All the power electronics in the robot's hull should come out as one unit, and this part carries them. Positions are x, y in mm from the hull's centre.

It stands on four 15 mm high rubber mounts with M4 threads, at x ±116, y -71 and 256. Screw spots for the units, all M4:
- contactor: ±29 in x about (-75, -30)
- three fuse holders and a bus bar: ±34 about x -75, at y 28, 60, 92 and 124
- controller: ±61 about (50, 75)
- track driver: ±86, ±35 about (0, 200)

The circuit board has M3 holes at ±60, ±45 about (40, -28) and needs air beneath it. Together they weigh about 1.2 kg. The floor is free for 350 mm across, from y -250 to 300. The hull is dry inside but shakes. The fitter works from above only. 60 a year.

The load is light and everything lies in one plane, so a flat laser-cut sheet does it, with no bends. I use 2 mm 5052, 260 x 355 mm, just enough to reach round the outer screws.

The fitter can't hold a nut underneath, so the units screw into sixteen clinched M4 nuts. Their holes are cut undersize and reamed to 5.4 mm, because a clinch nut needs a true hole. The nuts stand 2 mm below the sheet, which the 15 mm mounts leave room for. Four 4.2 mm holes take clinched standoffs that lift the circuit board.

Between the screw rows the sheet only has to carry the load to the mounts, and it has width to spare, so four windows with 10 mm corners open it under the driver, controller, board and fuses. Halfway along, 113 of 260 mm are left beside windows and nut holes. With 15 N spread over the 327 mm between the mounts, that bends to about 8 MPa, where 5052-H32 yields near 190, and sags about 1.2 mm. A 5 g jolt makes it 40 MPa and 6 mm, still clear of the floor 15 mm below. The windows take out about 175 g of 495. The mounts get plain 4.5 mm holes.

CAD program (CadQuery, mm):

```python
"""Electronics tray."""

import cadquery as cq


def grid(xs, ys):
    return [(x, y) for x in xs for y in ys]


CLEAR = {3: 3.4, 4: 4.5, 5: 5.5, 6: 6.6, 8: 9}
STUD_HOLE = 4.2
CLINCH_HOLE = 5.4  # self-clinching M4 nuts
TRAY = 2
TRAY_X = 130
TRAY_Y = (-85, 270)
TRAY_MOUNTS = grid((-116, 116), (-71, 256))
FUSE_SCREWS = grid((-34, 34), (0,))
TRAY_UNITS = {
    "Contactor": ((-75, -30), grid((-29, 29), (0,))),
    "Main fuse": ((-75, 60), FUSE_SCREWS),
    "Board fuse": ((-75, 92), FUSE_SCREWS),
    "Arm fuse": ((-75, 124), FUSE_SCREWS),
    "Minus bar": ((-75, 28), FUSE_SCREWS),
    "Controller": ((50, 75), grid((-61, 61), (0,))),
    "Track driver": ((0, 200), grid((-86, 86), (-35, 35))),
}
POWER_AT = (40, -28)
POWER_HOLES = grid((-60, 60), (-45, 45))


def block(x0, x1, y0, y1, z0, z1, radius):
    return (
        cq.Workplane("XY", origin=(x0, y0, z0))
        .box(x1 - x0, y1 - y0, z1 - z0, centered=False)
        .edges("|Z")
        .fillet(radius)
    )


def make_electronics_tray():
    tray = (
        block(-TRAY_X, TRAY_X, *TRAY_Y, 0, TRAY, 6)
        .faces(">Z")
        .workplane(origin=(0, 0, TRAY))
        .pushPoints(TRAY_MOUNTS)
        .hole(CLEAR[4])
        .pushPoints([(at[0] + x, at[1] + y) for at, screws in TRAY_UNITS.values() for x, y in screws])
        .hole(CLINCH_HOLE)
        .pushPoints([(POWER_AT[0] + x, POWER_AT[1] + y) for x, y in POWER_HOLES])
        .hole(STUD_HOLE)
    )
    for window in ((-70, 70, 162, 238), (5, 95, 42, 135), (-10, 90, -65, 9), (-98, -52, 0, 145)):
        tray = tray.cut(block(*window, 0, TRAY, 10))
    return tray


result = make_electronics_tray()
```
